- Purpose: hold a nut inside a closed rail where no spanner reaches, while its bolt is tightened from below to 350 N·m.
- Datum: the bolt's axis, at the rail's floor.
- The floor is flat for 37.8 mm, then curves up at 6.35 mm radius to sides 50.5 mm apart.
- The rail's open end is 31.8 mm from the axis. The part goes in there by hand, and nothing may stick out.
- The bolt is 3/4 in, through a 21 mm hole in the floor.
- The nut is 28.5 mm across flats, 16.3 mm high, and is welded on top.
- The bolt's length leaves 8.1 mm for this part and projecting thread.
- Salt water reaches it.
- Four per kit, 12,000 a year.

A plain rectangle can do this if it is too long to turn. At 50 × 38.1 mm it measures 63 mm corner to corner, and the sides are 50.5 mm apart, so it swings about 16° and stops. A length of 63.5 mm would bring its end level with the rail's, but only while it lies square and centred. The bolt has 1 mm of play in the floor's hole, and after a swing of 12° a corner of that longer plate would reach 35 mm along the rail from the bolt's axis, so it could stick out by about 4 mm. At 50 mm the corners reach at most 30.3 mm along the rail from the hole's axis, play included. That leaves over 1 mm for the tolerances of cropping, nut position and rail end. The width matches the flat of the floor almost exactly.

Mild steel S235 welds easily to the nut. The thickness is 6.35 mm, which leaves 1.8 mm of thread past the nut. At 12,000 a year a small press tool pays, so the plate is pierced and cropped from flat bar. The 21 mm hole leaves 8.5 mm to each long edge, 1.35 times the thickness. Sides stay straight from about twice the thickness, so piercing may bulge them slightly. The floor's bends begin right there, but they rise so gently that a bulge of 0.5 mm would lift the edge by only 0.03 mm, which does no harm. Zinc plating comes after the nut is welded on, because welding would burn it off.

CAD program (CadQuery, mm):

```python
"""Nut plate."""

import cadquery as cq

INCH = 25.4
PLATE_W, PLATE_T = 1.5 * INCH, INCH / 4
PLATE_L = 50  # too long to turn inside the rail, too short to stick out when it swings
BOLT_HOLE = 21

result = (
    cq.Workplane("XY")
    .box(PLATE_W, PLATE_L, PLATE_T, centered=(True, True, False))
    .faces(">Z")
    .workplane(origin=(0, 0, 0))
    .hole(BOLT_HOLE)
)
```
